Please design the lid of a robot's head. Through the opening below it, technicians reach the drives, and the lid also carries the microphones.

The origin is the head's centre, on the ear axis x; y points back and z up. The head is round about x: its radius is 110 mm at the middle, 107.5 at x 30, 100 at x 57 and 88 at x 87. Seen from the front, the opening is 128 mm wide at z 33, with 26 mm corners, and widens evenly to 212 mm at z 125. It runs through from front to back, tipped 4° lower at the back.

Four 6 × 3 mm magnets in the head face up at (±73, ±36), z 70. A catch for a 2.9 mm tapping screw sits at the back, 20° above level, with its face 3.1 mm under the head's surface. The microphone board, 70 mm across, faces up at z 100, with four ports and two pin holes of 3.4 mm on a 60 mm circle: the ports at 45° to the axes, the pin holes at the front and the back.

The head nods and turns, and children will pull at it. 100 a year.

The lid has to continue the head's curve and carry small features inside, each at its own length. I print it in PA12 as a 2 mm shell with the head's own surface, smaller than the opening by 0.6 mm at the front and back edges and by 0.8 mm at the sides.

Four 10 mm posts reach down to z 70 and hold magnets against those in the head. They locate the lid and keep it seated while the screws go in. Magnets alone would give way to a child's pull, so a screw at each end locks the lid, with its head on a small flat over a boss.

The rear screw alone would not hold the front. That edge is 205 mm from it, and magnets of about 10 N each, two at 139 mm and two at 67 mm, would let it lift at 2 × 10 × (139 + 67) / 205 = 20 N, which a child can pull. So the second screw sits at the front, 28° above level; as the opening is tipped, both screws are 12 mm from the lid's edge. I ask the head's designer for a catch there like the rear one, with its face also 3.1 mm under the surface.

Each microphone gets a tube of its own, 8 mm outside with a 2 mm bore, from the board to the surface. Sound then reaches it from outside and not from the drives in the head. Two 3 mm pins enter the board's holes and line its ports up with the tubes. Glue round each tube's end holds the board and seals the joint.

The part in FreeCAD (millimetres):

```python
"""Crown. The head's lid, located by four magnets and locked by a screw at each end. Each microphone has a sound tube of its own through it.
The origin is the head's centre, but the finished part is turned 4° about the ear axis, back end up, so that its lower edges lie level"""

import math
import FreeCAD as App
import Part
from FreeCAD import Vector

SIDES = (1, -1)  # the robot faces -y, so its left is +x


def pairs(*spots):
    return [(s * x, y) for x, y in spots for s in SIDES]


def fours(x, y):
    return pairs((x, y), (x, -y))


def polar(r, count, start=0):
    return [(r * math.cos(a), r * math.sin(a)) for a in (math.radians(start + 360 * k / count) for k in range(count))]


HEAD = ((0, 110), (30, 107.5), (57, 100), (87, 88), (115, 74), (134, 65))  # turned about the ear axis: x, radius
HEAD_WALL = 3
PRINT_WALL = 2
CROWN, CROWN_LEAN, SEAM = ((64, 33, 26), (106, 125, 0)), 4, 0.6
LOCK_ANGLES = (20, 28)  # above level: a screw at the back and one at the front lock the crown
MAGNETS = fours(73, 36)
MAGNET_Z = 70
MIC_Z = 100
MIC_PORTS = polar(30, 4, 45)
MIC_PORT_D = 2
MIC_PINS = polar(30, 2, 90)

ORIGIN, EAR_AXIS = Vector(0, 0, 0), Vector(1, 0, 0)


def pegs(spots, d, low, high, place=App.Placement()):
    return [Part.makeCylinder(d / 2, high - low, Vector(x, y, low)).transformed(place.toMatrix()) for x, y in spots]


CENTRE = [(0, 0)]
LOCKS = [
    App.Placement(ORIGIN, App.Rotation(EAR_AXIS, s * (angle - 90))) * App.Placement(Vector(0, 0, HEAD[0][1] - 0.5), App.Rotation())
    for s, angle in zip(SIDES, LOCK_ANGLES)
]


def head_profile(inset):
    curve = Part.BSplineCurve()
    curve.interpolate([Vector(x, r, 0) for x, r in [(-x, r) for x, r in HEAD[:0:-1]] + list(HEAD)])
    start, length = curve.FirstParameter, curve.length()
    points = []
    for k in range(19):
        point, tangent = curve.getD1(curve.parameterAtDistance(length * k / 18, start))
        tangent.normalize()
        points.append(point - Vector(0, 0, 1).cross(tangent) * inset)
    a, b = points[0], points[-1]
    edge = Part.BSplineCurve()
    edge.interpolate(points)
    ends = Part.makePolygon([b, Vector(b.x, 0, 0), Vector(a.x, 0, 0), a])
    return Part.Face(Part.Wire([edge.toShape()] + ends.Edges))


def head_form(inset=0):
    form = Part.makeSolid(head_profile(inset).revolve(ORIGIN, EAR_AXIS, 360))
    return form.rotated(ORIGIN, EAR_AXIS, 310)


def crown_room(less=0):
    (x1, z1, r), (x2, z2, _) = [(x - less, z + less, r) for x, z, r in CROWN]
    corners = [Vector(x, -150, z) for x, z in ((x1, z1), (x2, z2), (-x2, z2), (-x1, z1), (x1, z1))]
    room = Part.Face(Part.makePolygon(corners)).extrude(Vector(0, 300, 0))
    lower = [e for e in room.Edges if abs(e.CenterOfMass.y) < 1 and abs(e.CenterOfMass.z - z1) < 0.01]
    return room.makeFillet(r, lower).rotated(ORIGIN, EAR_AXIS, -CROWN_LEAN)


bosses = pegs(MAGNETS, 10, MAGNET_Z, 110)
bosses += pegs(MIC_PORTS, 8, MIC_Z, 110)
bosses += pegs(MIC_PINS, 3, MIC_Z - 3, 110)
for lock in LOCKS:
    bosses += pegs(CENTRE, 10, 0.5 - HEAD_WALL, 0, lock)
hollow = head_form(PRINT_WALL).cut(bosses)

crown = head_form().cut(hollow).common(crown_room(SEAM))

holes = pegs(MAGNETS, 6.2, MAGNET_Z, MAGNET_Z + 3)
holes += pegs(MIC_PORTS, MIC_PORT_D, MIC_Z, 110)
for lock in LOCKS:
    holes += pegs(CENTRE, 3.2, -4, 0, lock)
    holes += pegs(CENTRE, 6.5, 0, 2, lock)
crown = crown.cut(holes).removeSplitter()

result = crown.rotated(ORIGIN, EAR_AXIS, CROWN_LEAN)
Part.show(result)
```
